- Anchors a towing hook to the foot of a cart gripper, so that the hook can be changed when worn.
- Datum: the foot's rear end and its top edge.
- Foot: two steel sides with inner faces at ±34, reaching 36 mm down. A 3 mm plate closes the top between them.
- Hook: its base is 66 × 32 × 8, centred 19 below the top edge, with two clearance holes for M8 at ±20. A 2 mm spacer lies between base and foot.
- Ahead, a pivot boss leaves 12 mm free from the rear end.
- Load: 2,040 N rearward on the hook, from 640 N of towing and 1,400 N of clamping, centred 7.5 mm above the top edge.
- 300 a year; indoor use.

The hook's screws need thread, and the foot's 3 mm sides offer none. A block between them does: 10 mm S235 plate, laser-cut to 68 × 32 mm with 2 mm corners, tapped M8 at ±20 and welded to both sides. It sits flush with the foot's rear end, directly under the top plate.

The welds run down the two rear seams and are ground flush, as a bead left there would lift the spacer, and ahead the boss leaves only 2 mm for one. Square edges would leave little weld after grinding, so the block's two upright rear edges have 3 mm bevels, which the welds fill.

Ten millimetres leaves 2 mm to the pivot boss and gives each screw more than one diameter of thread. The load tries to tip the hook about its base's lower edge, 35 mm below the foot's top. The screws stand 16 mm above that edge, so together they hold 2,040 × 42.5 / 16 = 5.4 kN, or 2.7 kN each. An M8 screw carries that easily, and the thread in mild steel does too.

The block is as tall as the hook's base, so the spacer and base bear on solid metal over their full height.

CAD program (build123d, mm):

```python
"""Nose block. The foot's rear end lies at y = 248 and its top edge at z = -471; +y points to the rear."""

from build123d import *

SIDES = (1, -1)
LIGHT_PLATE = 3
CARRIER_X = 37
FOOT_Z = (-504, -471)
FOOT_END = 248
HOOK_BOLT = (20, -490)
HOOK_T = 10
WELD_BEVEL = 3


def facing(y):
    """The sketch plane at y, with x to the right and z up; it extrudes toward the front."""
    return Plane.XZ.offset(-y)


def discs(diameter, points):
    with BuildSketch(mode=Mode.PRIVATE) as circles:
        with Locations(*points):
            Circle(diameter / 2)
    return circles.sketch


CUT = dict(mode=Mode.SUBTRACT)
y = FOOT_END - HOOK_T
thickness = HOOK_T
width = 2 * (CARRIER_X - LIGHT_PLATE)
height = 2 * (FOOT_Z[1] - LIGHT_PLATE - HOOK_BOLT[1])
hole = 8

with BuildPart() as plate:
    with BuildSketch(facing(y)):
        with Locations((0, HOOK_BOLT[1])):
            RectangleRounded(width, height, 2)
        add(discs(hole, [(s * HOOK_BOLT[0], HOOK_BOLT[1]) for s in SIDES]), **CUT)
    extrude(amount=-thickness)
    with BuildSketch(Plane.XY.offset(HOOK_BOLT[1])):  # squares set on their corners bevel the upright rear edges for the welds
        with Locations(*[(s * width / 2, FOOT_END) for s in SIDES]):
            RegularPolygon(WELD_BEVEL, 4)
    extrude(amount=height, both=True, **CUT)

result = plate.part
```
